- Holds a hand control on the side of a calf support when nobody is using it. The user drops it in from above, cord first.
- The control's grip grows to 72 mm wide and 35.5 mm thick, then its head flares to 90 mm and must rest on the holder.
- Its keypad is 52 mm wide there, in the middle of the front. Nothing may press on it.
- Mounting: two M3 countersunk screws 40 mm apart, in line along an 18 mm tube; washers keep the holder 3 mm off the tube.
- The control and its cord weigh 0.4 kg.
- 400 a year.

One strip of 2 mm 304, 16 mm wide, is laser-cut and bent four times into an open C. No welding is needed, and its corners are rounded and tumbled for the hands that reach past it.

The arms stand 74 mm apart inside, so the 72 mm grip passes and the 90 mm head stays on top. The strip stands on edge under the load, 16 mm high, so 0.4 kg doesn't trouble it. The holder is 44 mm deep outside. That leaves 40 mm between back and lips, about 4 mm more than the grip is thick.

The lips turn inward to keep the control from falling out forward. They end 54 mm apart, 1 mm clear of the keypad on each side. The two screw holes are countersunk, so no head rubs on the control's back; a driver reaches them between the lips.

The part in build123d (millimetres):

```python
"""Pendant hook."""

import math
from collections import namedtuple
from build123d import *

HOOK_SCREWS = (-20, 20)
HOOK_T = 2
HOOK_W = 16
HOOK_SPAN = 78
HOOK_DEPTH = 44
HOOK_LIP = 8


def sin(angle):
    return math.sin(math.radians(angle))


def cos(angle):
    return math.cos(math.radians(angle))


def tan(angle):
    return math.tan(math.radians(angle))


def polar(radius, angle):
    return radius * cos(angle), radius * sin(angle)


def outline(corners, inset=0.0):
    """A sketch through corners (x, y) or (x, y, radius), drawn in by inset."""
    with BuildSketch() as sketch:
        with BuildLine():
            Polyline(*[c[:2] for c in corners], close=True)
        make_face()
        for x, y, radius in (c for c in corners if len(c) > 2 and c[2]):
            fillet(sketch.vertices().sort_by_distance((x, y, 0))[0], radius)
        if inset:
            offset(amount=-inset, kind=Kind.INTERSECTION)
    face = sketch.face()
    return face if face.normal_at().Z > 0 else -face


def half_section(steps):
    """The half section of a round piece from (diameter, z) steps, to be revolved about z."""
    return Plane.XZ * outline([(d / 2, *rest) for d, *rest in steps])


Z = Vector(0, 0, 1)
Bore = namedtuple("Bore", "at along d depth thread thread_depth reamed sink", defaults=(0, 0, False, 0))


def drill(bores):
    """Inside a part: drilled holes with their points, threads and countersinks."""
    for b in bores:
        steps = [(0, 0), (b.sink or b.thread or b.d, 0)]
        if b.sink:
            steps.append((b.d, (b.sink - b.d) / 2))
        if b.thread:
            steps += [(b.thread, b.thread_depth), (b.d, b.thread_depth)]
        steps += [(b.d, b.depth), (0, b.depth + 0.3 * b.d)]
        if b.sink == 0:
            steps[:2] = [(0, -0.5), (steps[1][0], -0.5)]
        revolve(Plane(b.at, z_dir=b.along) * half_section(steps), Axis(b.at, b.along), mode=Mode.SUBTRACT)


Blank = namedtuple("Blank", "face t bends place", defaults=((), Plane.XY))
Bend = namedtuple("Bend", "start end angle radius")  # the flange lies to the left of the line; up is positive


def k_factor(radius, t):
    return 0.38 if radius <= t else 0.43 if radius <= 3 * t else 0.5


def allowance(angle, radius, t):
    return math.radians(abs(angle)) * (radius + k_factor(radius, t) * t)


def setback(angle, radius, t):
    """From the outside corner of a bend back to where the bend begins."""
    return (radius + t) * tan(abs(angle) / 2)


def bend_moves(bend, t):
    """Where a bend begins on the blank, its axis, and the move that it gives its flange."""
    start, end = Vector(bend.start), Vector(bend.end)
    half = Z.cross(end - start).normalized() * allowance(bend.angle, bend.radius, t) / 2
    axis = Axis(start - half + Z * (t + bend.radius if bend.angle > 0 else -bend.radius), end - start)
    return start - half, end - half, 2 * half, axis, Pos(axis.position) * Location((0, 0, 0), axis.direction, bend.angle) * Pos(-axis.position - 2 * half)


def folded(blank):
    """A blank folded along its bend lines; what lies at its origin stays flat."""
    moves = [bend_moves(bend, blank.t) for bend in blank.bends]
    zones = [Face(Wire.make_polygon([a, b, b + across, a + across])) for a, b, across, *_ in moves]
    flats = blank.face.cut(*zones).faces() if zones else [blank.face]

    def grow(point, place):
        flat = min(flats, key=lambda f: f.distance_to(point))
        solids = [place * Solid.extrude(flat, Z * blank.t)]
        for bend, (a, b, across, axis, move) in zip(blank.bends, moves):
            if flat.distance_to((a + b) / 2) < 1e-4:
                section = Face(Wire.make_polygon([a, b, b + Z * blank.t, a + Z * blank.t]))
                solids.append(place * Solid.revolve(section, abs(bend.angle), axis if bend.angle > 0 else axis.reverse()))
                solids += grow((a + b) / 2 + across, place * move)
        return solids

    first, *others = grow(Vector(), blank.place.location)
    return first.fuse(*others, tol=1e-4) if others else first


def strip(legs, width, t, start=(0, 0), heading=0):
    """Bend lines along a strip from legs (straight, angle, inside radius), and the length at which the last bend ends."""
    bends, run = [], 0
    along, across = Vector(polar(1, heading)), Vector(polar(width / 2, heading + 90))
    for straight, angle, radius in legs:
        middle = Vector(start) + along * (run + straight + allowance(angle, radius, t) / 2)
        bends.append(Bend(tuple(middle + across)[:2], tuple(middle - across)[:2], angle, radius))
        run += straight + allowance(angle, radius, t)
    return bends, run


def both_ways(legs, last, width, t):
    """Bend lines and whole length of a strip that is bent alike to each side of its middle."""
    (ahead, run), (behind, _) = strip(legs, width, t), strip(legs, width, t, heading=180)
    return ahead + behind, 2 * (run + last)


def rectangle(length, width, corner=0.0):
    return outline([(x * length / 2, y * width / 2, corner) for x, y in ((-1, -1), (1, -1), (1, 1), (-1, 1))])


def drilled(solid, bores):
    with BuildPart() as piece:
        add(solid)
        drill(bores)
    return piece.part


HOOK_BORES = [Bore((x, 0, HOOK_T), -Z, 3.4, HOOK_T + 1, sink=6) for x in HOOK_SCREWS]


def hook_blank():
    """The pendant's grip drops between its arms with 2 to spare, and its head rests on them; the lips end beside the keypad.
    Drawn lying on its back: x runs along the tube, z away from it, and the pendant drops in along y."""
    back = setback(90, HOOK_T, HOOK_T)
    bends, length = both_ways([(HOOK_SPAN / 2 - back, 90, HOOK_T), (HOOK_DEPTH - 2 * back, 90, HOOK_T)], HOOK_LIP, HOOK_W, HOOK_T)
    return Blank(rectangle(length, HOOK_W, 3), HOOK_T, bends)


blank = hook_blank()
bores = HOOK_BORES

result = drilled(folded(blank), bores)
```
